- Connects two neighbouring AA cells in series at one end of a battery bay: one cell's plus pip, and a 5 mm coil spring soldered on for the other's minus end.
- Datum: the bay roof's inner face, midway between the two cells. Cell axes lie 7.3 to each side and 7.4 below the roof.
- The pocket in the end wall is 25.8 wide at the roof and 26.1 at its open foot, 14.8 below the roof.
- The roof is 1.5 thick. Above each cell axis it has a slit 3.32 × 0.47, and there is 5 mm of free room above it, except that over one slit of one of the two contacts an insulated motor lead crosses 3 mm above the roof.
- Carries 0.5 A running and 1.6 A with the motors stalled. Must stay in place when cells are pulled out.
- Pushed in from below by hand, without tools.
- Household air, some damp. 600,000 a year, two per product.

At 600,000 a year a flat blank that needs no bending is the cheapest contact: 0.5 mm DC01 steel, blanked in one stroke, tumbled, and nickel plated so that it takes solder and resists damp.

The plate is 25.6 × 12.4 mm, enough to cover both cell axes. Its section of 12.4 × 0.5 = 6.2 mm² over 14.6 mm gives about 0.3 mΩ, so 1.6 A loses only half a millivolt.

Two tags, 3.4 wide, press into the 3.32 slits. Just above the 1.5 mm roof each widens by 0.2 mm a side, and these barbs hold the contact when a cell is pulled out. The tags end 3.3 mm above the plate, with rounded tips that find the slits. That is 1.8 mm above the roof, about 1 mm short of the motor lead.

The model, in build123d:

```python
"""Bridge contact."""

from build123d import *

WALL = 1.5
CELL_PITCH = 14.6
CONTACT_T = 0.5
CONTACT_W = 11
CONTACT_H = 12.4
TAG_W = 3.4
BRIDGE_TAG_H = 3.3
TAG_BARB = 0.2


def outline(*corners, plane=Plane.XY):
    """A polygon; a corner's third number is its radius."""
    with BuildSketch() as shape:
        Polygon(*[c[:2] for c in corners], align=None)
        for corner in corners:
            if len(corner) == 3:
                fillet(shape.vertices().sort_by_distance((*corner[:2], 0))[0], corner[2])
    return plane * shape.sketch


BRIDGE_W, BRIDGE_TAGS = CONTACT_W + CELL_PITCH, (CELL_PITCH / 2, -CELL_PITCH / 2)


def contact_corners(width, tags, tag_height):
    """A contact's blank: its lower edge is y = 0, and barbed tags stand on its upper edge."""
    half, edge, barb = width / 2, TAG_W / 2, CONTACT_H + WALL
    side = [(edge, CONTACT_H), (edge, barb), (edge + TAG_BARB, barb), (edge, barb + 0.8), (edge, CONTACT_H + tag_height, 0.8)]
    tag = side + [(-x, *rest) for x, *rest in side[::-1]]
    return [(-half, 0, 0.5), (half, 0, 0.5), (half, CONTACT_H, 1), *[(x + off, *rest) for off in tags for x, *rest in tag], (-half, CONTACT_H, 1)]


BRIDGE_BLANK = contact_corners(BRIDGE_W, BRIDGE_TAGS, BRIDGE_TAG_H)

with BuildPart() as contact:
    extrude(outline(*BRIDGE_BLANK), CONTACT_T)

result = contact.part
```
